- Clamps two steel cheeks onto a spacer sleeve, on which a cart's front axle beam swings.
- Datum: midway between the cheeks. They are 40.8 mm apart, 3 mm thick each, with 10.2 mm holes. The sleeve between them has the same bore.
- Each end takes a 2 mm washer and an M10 lock nut 11.4 mm high.
- The nuts are tightened to 40 N m, about 20 kN, so that the sleeve stays still while the beam turns.
- At assembly a spanner holds the rear nut, and the pin is screwed into it from the front.
- Axle load: up to 1.2 kN across the pin in a hard bump.
- Room: a steering lever passes 42 mm behind the datum.
- Splashed. Ten a year.

Clamping matters more than the axle load here. On an M10 thread's 58 mm², 20 kN gives 345 MPa, while 1.2 kN shared by two sections adds about 10 MPa in shear. Plain structural steel would be at its limit, so I use 42CrMo4.

The pin is 10 mm bright rod with an M10 thread at each end. From the middle, cheek, washer and nut end at 20.4 + 3 + 2 + 11.4 = 36.8 mm. I let the pin reach 39.4 mm, so the nut's locking ring is fully engaged and the lever still passes with 2.6 mm to spare. The whole length is 78.8 mm.

A 4 mm hexagon socket in the front end lets a key turn the pin into the rear nut. The key then holds the pin while the front nut is run on. Otherwise that nut's locking ring can drag the pin further through the rear nut, and at 1.5 mm a turn it would reach the lever in under two turns. The final torque goes through the nuts. Ends are chamfered, and the pin is zinc plated.

CAD program (build123d, mm):

```python
"""Pivot pin. A stud whose two nuts clamp the cheeks on the pivot spacer. A hexagon key turns and holds it."""

from build123d import *

PIN_D = 10
PIN_KEY = 4
CHANNEL_T = 3
CHANNEL_GAP = 40.8
SUB = Mode.SUBTRACT
LOW = (Align.CENTER, Align.CENTER, Align.MIN)


def peg(d, z0, z1, at=((0, 0),), plane=Plane.XY, mode=Mode.ADD):
    """Round bosses or holes on the part being built, from z0 to z1 of the plane."""
    with Locations(*[plane.location * Pos(x, y, min(z0, z1)) for x, y in at]):
        Cylinder(d / 2, abs(z1 - z0), align=LOW, mode=mode)


def hole(d, z0, z1, at=((0, 0),), plane=Plane.XY):
    peg(d, z0, z1, at, plane, SUB)


def outline(points, plane=Plane.XY):
    """A sketch through points (x, y) or (x, y, corner radius)."""
    with BuildSketch(plane) as sketch:
        with BuildLine():
            Polyline(*[p[:2] for p in points], close=True)
        make_face()
        for p in (p for p in points if len(p) == 3 and p[2]):
            fillet(sketch.vertices().sort_by_distance((*p[:2], 0))[0], p[2])
    return sketch.sketch


def hexagon(flats, z=0):
    with BuildSketch(Plane.XY.offset(z)) as sketch:
        RegularPolygon(flats / 2, 6, major_radius=False)
    return sketch.sketch


def stepped(steps, edge=0.5):
    """Outline (r, z) of a shaft with steps (diameter, from, to), each outer edge chamfered."""
    points = []
    for k, (d, z0, z1) in enumerate(steps):
        r = d / 2
        points += [(r - edge, z0), (r, z0 + edge)] if k == 0 or steps[k - 1][0] < d else [(r, z0)]
        points += [(r, z1 - edge), (r - edge, z1)] if k == len(steps) - 1 or steps[k + 1][0] < d else [(r, z1)]
    return points


def half_section(steps, bore=0, edge=0.5):
    """The sketch that is revolved for a shaft or sleeve."""
    z0, z1, r, e = steps[0][1], steps[-1][2], bore / 2, edge * bool(bore)
    inside = [(r + e, z1), (r, z1 - e), (r, z0 + e), (r + e, z0)] if bore else [(0, z1), (0, z0)]
    return outline(stepped(steps, edge) + inside, Plane.XZ)


CHANNEL_FACE = CHANNEL_GAP / 2 + CHANNEL_T
PIN_END = CHANNEL_FACE + 16
PIVOT_PIN = [(PIN_D, -PIN_END, PIN_END)]

with BuildPart() as part:
    revolve(half_section(PIVOT_PIN), Axis.Z)
    hole(PIN_KEY, PIN_END - 6, PIN_END)
    extrude(hexagon(PIN_KEY, PIN_END), -PIN_KEY, mode=SUB)

result = part.part
```
